This cover encloses the motors, belts and tool shaft on a robot's outer arm, 1,000 a year, and must come off while the cable hose stays connected. From the elbow axis (x forward) and the casting's rim (z up), it stands inside a trim ring that lies 3.5 mm in from an outline of 53.5 mm tail radius, 125 mm width at x = 70 and 48 mm nose radius at x = 200, and that closes in to a 40.3 mm radius round the nose; the motors reach z = 199.5, and the tool shaft at x = 200, with a 35 mm collar, rises to z = 262.5 under a separate cap, screwed on from below at (140, 0) and (172, ±17). A bracket's flat top at z = 217.5 offers M3 threads at x = -16 and 62, y = ±26, and carries a 43 mm fitting for the 33.5 mm hose at x = 4, air unions at x = 41.5, y = 0 and ±18, and a button at x = 61. The bracket's back rises from x = -42.4 at the rim, leans 2.5° forward, is 37 mm wide below and 48 mm above, and carries a socket at z = 135 that must stay open to the rear.

A deep, closed shape at 1,000 a year calls for injection moulding, here in ABS V0 with an even 2.5 mm wall. The floors of the cap's three seats are 3 mm thick. The cove where the tower meets the slope is thicker still, over 4 mm near the top, and may show a sink mark. The sides lean in 1.4° and the tower's flanks 0.8° to 1.1°, so the hood leaves its mould, and the inside corners under the top and the tower's deck are rounded by half the wall.

The top lies on the bracket and is held there by four screws, while the trim ring holds the foot. Over the motors the hood is full width. In front of them it slopes down, and only a narrow tower goes on up around the tool shaft.

The hose decides the back. A slot runs from the foot up the back and into the top, 38 mm wide below and 45 mm above. The bracket's back closes it from inside, and its socket stays within reach. The hood lifts up and moves forward, and the 33.5 mm hose slips out through the slot. Windows for the unions and the button join it. All of them open upward, so the mould needs no slides there.

The tower's slanted deck has a 40 mm hole for the 35 mm collar. Three level seats around it take the cap's screws squarely.

The model, in build123d:

```python
"""Hood. x counts from the elbow axis, z from the robot's table: the rim of the casting (the tray) is at z = 237. The quill is the tool shaft."""

import functools
import math
from build123d import *

LINK = 200
CLEAR = {3: 3.4, 4: 4.5, 5: 5.5, 6: 6.6, 8: 9}
TRAY_TOP = 237
TAIL_R, NOSE_R = 53.5, 48
BULGE_X, BULGE_W, BULGE_R = 70, 62.5, 146
EAR, EAR_R = (-51.5, 21.7), 7
HOOD_INSET, HOOD_TOP, HOOD_DRAFT = 3.8, 457, 1.4
HOOD_WALL = 2.5
INSIDE_R, ROOT_R = HOOD_WALL / 2, HOOD_WALL / 4  # inside the hood, between walls; and round the floor of each seat for the cap
BEVEL_H, BEVEL_W = 10, 5.5
BACK_X, BACK_LEAN, SLOT_HALF, SLOT_DRAFT = -45.2, 2.5, 18.9, 0.95
SHOULDER_X, KNEE_Z = 118, 282
BLEND_W, BLEND_END, BLEND_STEPS = 4.5, 320, 48  # the cove between shoulder and tower: its width at the top, the height above which its seam's edges have their middles, and the number of steps
FLANK_EDGE, FRONT_EDGE = (129, 193.5, 195), (136, 200, 201.5)  # x of brow, knee and toe at the two sides of the bevel
TOWER_FOOT, TOWER_HEAD = ((150, 32), (200, 40)), ((151, 26.5), (193.5, 34.8))  # x and radius, rear and front
RIM_Z = 494.5
RIM_SLOPE = 15
CAP_TOP = 525
DECK_HOLE = 40  # under the cap: the quill's top and its stop collar rise through it
CAP_SCREWS = [(140, 0), (172, -17), (172, 17)]
HOOD_SCREWS = [(x, y) for x in (-16, 62) for y in (-26, 26)]
BUTTON_AT = (61, 0)
ARM_UNIONS = [(41.5, -18), (41.5, 0), (41.5, 18)]
UP = (Align.CENTER, Align.CENTER, Align.MIN)
HANG = (Align.CENTER, Align.CENTER, Align.MAX)


def sin(angle):
    return math.sin(math.radians(angle))


def cos(angle):
    return math.cos(math.radians(angle))


def tan(angle):
    return math.tan(math.radians(angle))


def polar(radius, angle, centre=(0, 0)):
    return centre[0] + radius * cos(angle), centre[1] + radius * sin(angle)


def at_height(points, z, turn=Rot()):
    return [Pos(x, y, z) * turn for x, y in points]


def tangent(a, radius_a, b, radius_b):
    """Heading of the normal of the left-hand common tangent from circle a to circle b."""
    return math.degrees(math.atan2(b[1] - a[1], b[0] - a[0]) + math.acos((radius_a - radius_b) / math.dist(a, b)))


BULGE = (BULGE_X, BULGE_W - BULGE_R)
EAR_FLANK = tangent(EAR, EAR_R, (0, 0), TAIL_R)
REAR_FLANK = tangent((0, 0), TAIL_R, BULGE, BULGE_R)
FRONT_FLANK = tangent(BULGE, BULGE_R, (LINK, 0), NOSE_R)
RIM = Plane(Pos(LINK, 0, RIM_Z) * Rot(0, RIM_SLOPE, 0))


def drill(places, diameter, depth):
    with Locations(*places):
        Cylinder(diameter / 2, depth, align=HANG, mode=Mode.SUBTRACT)


def egg(rear, front, inset=0):
    """Two circles (x, radius) and their tangents."""
    (x0, r0), (x1, r1) = rear, front
    angle = tangent((x0, 0), r0, (x1, 0), r1)
    a, b = (polar(r0 - inset, side * angle, (x0, 0)) for side in (1, -1))
    c, d = (polar(r1 - inset, side * angle, (x1, 0)) for side in (-1, 1))
    with BuildSketch() as sketch:
        with BuildLine():
            ThreePointArc(a, (x0 - r0 + inset, 0), b)
            Line(b, c)
            ThreePointArc(c, (x1 + r1 - inset, 0), d)
            Line(d, a)
        make_face()
    return sketch.face()


def arm_plan(z, inset, ears=False):
    """The outer arm's outline at height z; the tray and the trim have two ears at the tail."""
    left = [polar(TAIL_R - inset, REAR_FLANK), polar(BULGE_R - inset, REAR_FLANK, BULGE), polar(BULGE_R - inset, FRONT_FLANK, BULGE),
            polar(NOSE_R - inset, FRONT_FLANK, (LINK, 0)), polar(TAIL_R - inset, EAR_FLANK), polar(EAR_R - inset, EAR_FLANK, EAR), polar(EAR_R - inset, 180, EAR)]
    right = [(x, -y) for x, y in left]
    with BuildSketch() as sketch:
        with BuildLine():
            ThreePointArc(right[3], (LINK + NOSE_R - inset, 0), left[3])
            for side, p in ((1, left), (-1, right)):
                Line(p[0], p[1])
                RadiusArc(p[1], p[2], side * (BULGE_R - inset))
                Line(p[2], p[3])
                if ears:
                    RadiusArc(p[4], p[0], side * (TAIL_R - inset))
                    Line(p[5], p[4])
                    RadiusArc(p[6], p[5], side * (EAR_R - inset))
            if ears:
                Line(left[6], right[6])
            else:
                ThreePointArc(left[0], (inset - TAIL_R, 0), right[0])
        make_face()
    return Pos(0, 0, z) * sketch.face()


def hood_inset(z):
    return HOOD_INSET + (z - TRAY_TOP) * tan(HOOD_DRAFT)


def flank_y(x, inset):
    return (NOSE_R - inset - (x - LINK) * cos(FRONT_FLANK)) / sin(FRONT_FLANK)


def shoulder_section(side, inset, low, top, brow, knee, toe):
    """The sloping shoulder's outline, in a plane that lies inset from the hood's flank."""
    a, b, c, d, e = (Vector(x, side * flank_y(x, hood_inset(z) + inset), z) for x, z in ((SHOULDER_X, top), (brow, top), (knee, KNEE_Z), (toe, low), (SHOULDER_X, low)))
    slope, foot = (c - b).normalized(), (d - c).normalized()
    with BuildLine() as outline:
        crest = Bezier(a, b, b + slope * (brow - SHOULDER_X))
        bend = Bezier(c - slope * 4, c, c + foot * 4)
        Line(crest @ 1, bend @ 0)
        Polyline(bend @ 1, d, e, a)
    return Face(outline.wire())


def tower(wall):
    """The quill tower up to its slanted end; with a wall, the room inside it."""
    with BuildPart() as body:
        loft([Pos(0, 0, TRAY_TOP - wall) * egg(*TOWER_FOOT, wall), Pos(0, 0, CAP_TOP) * egg(*TOWER_HEAD, wall)], ruled=True)
        split(bisect_by=RIM.offset(-wall), keep=Keep.BOTTOM)
    return body.part


def tower_blend(body, shoulder):
    """A cove along the seam of tower and shoulder, which narrows and fades out toward the knee; its edges dip just under both faces."""
    skins = [tower(0).shell(), shoulder.shell()]
    seam = Wire([edge for edge in body.edges() if (edge @ 0.5).Z > BLEND_END and all(skin.distance_to(edge @ 0.5) < 0.01 for skin in skins)])
    sections = []
    for k in range(1, BLEND_STEPS):
        at = seam @ (k / BLEND_STEPS)
        normals = [skin.faces().sort_by_distance(at)[0].normal_at(at) for skin in skins]
        out, width = (normals[0] + normals[1]).normalized(), BLEND_W * (at.Z - KNEE_Z) / (HOOD_TOP - KNEE_Z)
        toes = [at + (out - normal * out.dot(normal)).normalized() * width for normal in normals]
        a, b = (toe - normal * (skin.distance_to(toe) + 0.03 * width) for skin, toe, normal in zip(skins, toes, normals))
        with BuildLine() as outline:
            Bezier(a, at + out * 0.05 * width, b)
            Polyline(b, at - out * 0.25 * width, a)
        sunk = 0.3 if k in (1, BLEND_STEPS - 1) else 0
        sections.append(Pos(out * -sunk) * Face(outline.wire()))
    with BuildPart() as blend:
        loft(sections)
    return blend.part


@functools.cache
def hood_body(wall=0):
    """The hood's outer form; with a wall, the room inside it."""
    low, eaves, top = TRAY_TOP - wall, HOOD_TOP - BEVEL_H - 0.3 * wall, HOOD_TOP - wall
    bevel = BEVEL_W * (top - eaves) / BEVEL_H
    plans = [arm_plan(z, hood_inset(z) + wall + more) for z, more in ((low, 0), (eaves, 0), (top, bevel))]
    flank = (wall, low, eaves, *(x - 0.4 * wall for x in FLANK_EDGE))
    front = (wall + bevel, low, top, *(x - share * wall for x, share in zip(FRONT_EDGE, (0.7, 1, 1))))
    sections = [shoulder_section(-1, *flank), shoulder_section(-1, *front), shoulder_section(1, *front), shoulder_section(1, *flank)]
    with BuildPart() as body:
        loft(plans, ruled=True)
        split(bisect_by=Plane.YZ.offset(SHOULDER_X), keep=Keep.BOTTOM)
        split(bisect_by=Plane((BACK_X + wall, 0, TRAY_TOP), z_dir=(cos(BACK_LEAN), 0, -sin(BACK_LEAN))))
        shoulder = loft(sections, ruled=True)
        if wall:
            fillet([edge for edge in body.edges().filter_by_position(Axis.Z, top - 0.01, top + 0.01) if abs(edge.center().Y) > SLOT_HALF], INSIDE_R)
            knees = [(FLANK_EDGE[1], side * flank_y(FLANK_EDGE[1], hood_inset(KNEE_Z)), KNEE_Z) for side in (1, -1)]
            fillet([body.edges().sort_by_distance(knee)[0] for knee in knees], INSIDE_R)
        add(tower(wall))
        if not wall:
            add(tower_blend(body.part, shoulder))
    return body.part


def cap_seats():
    """Where the cap's bosses stand on level seats in the tower's deck."""
    return [Pos(x, y, RIM_Z + (LINK - x) * tan(RIM_SLOPE) - 1.3) for x, y in CAP_SCREWS]


@functools.cache
def hood_windows():
    """What is open from above: the slot round the bracket, the hole over the quill and the seats for the cap."""
    with BuildPart() as windows:
        with BuildSketch(Plane((-15, 0, TRAY_TOP))):
            Rectangle(100, 2 * SLOT_HALF)
        with BuildSketch(Plane((-15, 0, HOOD_TOP + 1))):
            Rectangle(100, 2 * (SLOT_HALF + (HOOD_TOP + 1 - TRAY_TOP) * tan(SLOT_DRAFT)))
        loft(ruled=True)
        for (x, y), length, width, radius in ((ARM_UNIONS[1], 24, 57, 7), (BUTTON_AT, 25, 24, 11)):
            with BuildSketch(Plane((x, y, HOOD_TOP + 1))):
                RectangleRounded(length, width, radius)
            extrude(amount=-2 * HOOD_WALL, taper=3)
        with Locations((LINK, 0, RIM_Z)):
            Cone(DECK_HOLE / 2 - 0.3, DECK_HOLE / 2 + 0.3, 18)
        with Locations(*cap_seats()):
            Cone(3.9, 4.1, 3, align=UP)
        fillet([windows.faces().sort_by_distance(place.position)[0].edge() for place in cap_seats()], ROOT_R)
    return windows.part


@functools.cache
def hood_room():
    with BuildPart() as room:
        add(hood_body(HOOD_WALL))
        with Locations(*[place * Pos(0, 0, -3) for place in cap_seats()]):
            Cone(5.4, 5.6, 4, align=UP, mode=Mode.SUBTRACT)
        fillet(room.faces().sort_by_distance(RIM.origin)[0].edges(), INSIDE_R)
    return room.part


with BuildPart() as hood:
    add(hood_body())
    add(hood_room(), mode=Mode.SUBTRACT)
    add(hood_windows(), mode=Mode.SUBTRACT)
    drill(at_height(HOOD_SCREWS, HOOD_TOP) + cap_seats(), CLEAR[3], 3)

result = hood.part
```
